Over each rear wheel of an indoor robot goes a fender, bonded behind the body's side panel. The right panel's opening mirrors the left one's, and 200 fenders are needed a year. Take the axle as datum for height and length, and the panel's inner face for depth. The tyre is 260 mm across and reaches from 2 mm inside that face to 68 mm outside it. The panel's edge passes 171 mm ahead of the axle low down and 183 mm above it. Behind the wheel the panel stops 162 mm above the axle, and the fender must close the side from there down. From 114 mm behind the axle the panel bends inward round the tail's corner, which ends at 148 mm. The floor is 130 mm below the axle, and 50 mm above the floor must stay free. It sees dust and light knocks.

The fender is a shallow shell with a flange, formed from 3 mm ABS over a raised tool, trimmed on a router and painted. Drawn out 67 mm, the guard's 630 cm² of sheet become 1060 cm², so its wall is about 1.8 mm on average, not the 3 mm that the program has throughout. I make it symmetrical front to back, so the same piece, turned round, fits the other side. One tool then makes all 200.

The flange is 340 mm long at the bottom and tapers toward its top, 188 mm above the axle, where it laps behind the panel's edge. It ends 58 mm below the axle, 72 mm off the floor. Behind the wheel its edge runs level from 112 mm to 148 mm behind the axle, 1 mm under the panel's, and so closes the side as far as the tail. With the outline's corner only 133 mm from the axle and 151 mm above it, a wedge would stay open that is 50 mm high at the tail. The flange stays flat where the panel bends inward, so it can't lap there, and its upper corner stands free, 28 mm outside the panel.

The guard stands out 67 mm, to within 1 mm of the tyre's outer face. Its outer radius shrinks outward at a rate of 4 mm in 62 mm, which is nearly 4° of draft for lifting it off the tool. The opening's radius of 147 mm leaves 17 mm round the tyre.

CAD program (CadQuery, mm):

```python
"""Rear fender. About its own axle at y = 0; the flange is bonded behind the side panel.

z = 0 is the floor, with the axle at z = 130; x = 0 is the robot's middle, with the panel's inner face at x = 205.
"""

import math

import cadquery as cq

AXLE_Z = 130
SKIN = 3  # wall of the formed panels
HULL_X = 208
SILL_Z = 72
BOND = 0.18
ARCH_R = 147  # wheel openings
FENDER = ((190, 168), (252, 164), (272, 157), 50, 8)  # root, crown and lip (x, radius about the axle), then the bend radii at crown and lip
FENDER_BLEND = 2
FENDER_FLANGE = ((170, SILL_Z), (170, 185), (148, 291), (112, 291), (80, 318))  # behind the side panel, and level under its edge as far as the tail


def wing(profile, y, inset, low):
    """A mudguard about the axle at y: half a turn of its profile, with straight legs down to low."""
    root, crown, lip, crown_r, lip_r = profile
    top = math.atan2(crown[1] - root[1], crown[0] - root[0])
    slope = math.atan2(lip[1] - crown[1], lip[0] - crown[0])
    side = -math.pi / 2
    crown_t = crown_r * math.tan((top - slope) / 2)  # from each corner to the ends of its bend
    lip_t = lip_r * math.tan((slope - side) / 2)

    def along(point, angle, distance):
        """A point at a distance along a side of the profile, moved in by the inset."""
        return (
            point[0] + distance * math.cos(angle) + inset * math.sin(angle),
            point[1] + distance * math.sin(angle) - inset * math.cos(angle),
        )

    start = along(root, top, 0)
    section = (
        cq.Workplane("XY", origin=(0, y, AXLE_Z))
        .moveTo(start[0], 0)
        .lineTo(*start)
        .lineTo(*along(crown, top, -crown_t))
        .tangentArcPoint(along(crown, slope, crown_t), relative=False)
        .lineTo(*along(lip, slope, -lip_t))
        .tangentArcPoint(along(lip, side, lip_t), relative=False)
        .lineTo(lip[0] - inset, 0)
        .close()
    )
    arch = section.revolve(180, (0, 0, 0), (1, 0, 0))
    leg = section.toPending().extrude(low - AXLE_Z)
    return arch.union(leg).union(leg.mirror("XZ", (0, y, 0)))


def wheel_opening(y):
    """Round over the axle at y, and open below; cut outwards from the back of the flange."""
    low = AXLE_Z - ARCH_R - 10
    return (
        cq.Workplane("YZ", origin=(FENDER_X, 0, 0))
        .moveTo(y - ARCH_R, low)
        .lineTo(y - ARCH_R, AXLE_Z)
        .threePointArc((y, AXLE_Z + ARCH_R), (y + ARCH_R, AXLE_Z))
        .lineTo(y + ARCH_R, low)
        .close()
        .extrude(ARCH_R)
    )


FENDER_X = HULL_X - 2 * SKIN - BOND  # back of the flange


def fender_body(inset=0):
    """The fender, blended into a plate that runs past its trim line."""
    face = FENDER_X + SKIN - inset
    return (
        cq.Workplane("XY")
        .box(20, 500, 380)
        .translate((face - 10, 0, AXLE_Z + 60))
        .union(wing(FENDER, 0, inset, SILL_Z - 10))
        .edges(cq.selectors.BoxSelector((face - 0.01, -200, SILL_Z), (face + 0.01, 200, AXLE_Z + 200)))
        .fillet(FENDER_BLEND + inset)
    )


fender = (
    cq.Workplane("YZ", origin=(FENDER_X, 0, 0))
    .polyline([*FENDER_FLANGE, *[(-y, z) for y, z in FENDER_FLANGE[::-1]]])
    .close()
    .extrude(ARCH_R)
    .cut(wheel_opening(0))
    .intersect(fender_body())
    .cut(fender_body(SKIN))
)

result = fender
```
